Each lift propeller of our drone is held on its motor by two M3 cap screws, 20 mm apart, through a carbon hub 32 mm in diameter and 8 mm thick. Their heads, 5.5 mm across, would dig into the carbon. We want a piece between heads and hub that spreads the clamping.

Each screw is tightened to about 1,000 N. The rotor pulls up with as much as 106 N, takes 2.9 N m and turns at up to 6,290 rpm, so the piece must not upset the balance. The motor's centre stub ends inside the hub.

It sits in rain and sun. Four rotors an aircraft make 600 a year.

Under a bare head, 1,000 N on about 16 mm² is 64 MPa on the carbon. A round plate of 30 mm, just inside the hub's edge, spreads both screws over some 660 mm²: 3 MPa on average.

It has to be stiff enough to pass the load outward, so I make it 2.5 mm thick in 6061-T6, anodised against the weather. A laser cuts outline and holes in one go, so they stay concentric, and tumbling takes off the burrs that would mark the hub.

The screw holes are 3.3 mm, close to the M3 screws so that the plate stays centred. There is also a 6 mm hole in the middle. Outline and holes are symmetrical about the axis, so the plate adds no imbalance of its own.

The model, in OpenSCAD:

```openscad
// Hub plate.

$fn = 96;

SIDES = [1, -1];
PROP_PCD = 20;
PROP_PLATE = [30, 2.5];

module discs(d, places) {
    for (p = places)
        translate(p)
            circle(d = d);
}

function pair(u, v) = [for (side = SIDES) [side * u, v]];

linear_extrude(PROP_PLATE[1])
    difference() {
        circle(d = PROP_PLATE[0]);
        discs(3.3, pair(PROP_PCD / 2, 0));
        discs(6, [[0, 0]]);
    }
```
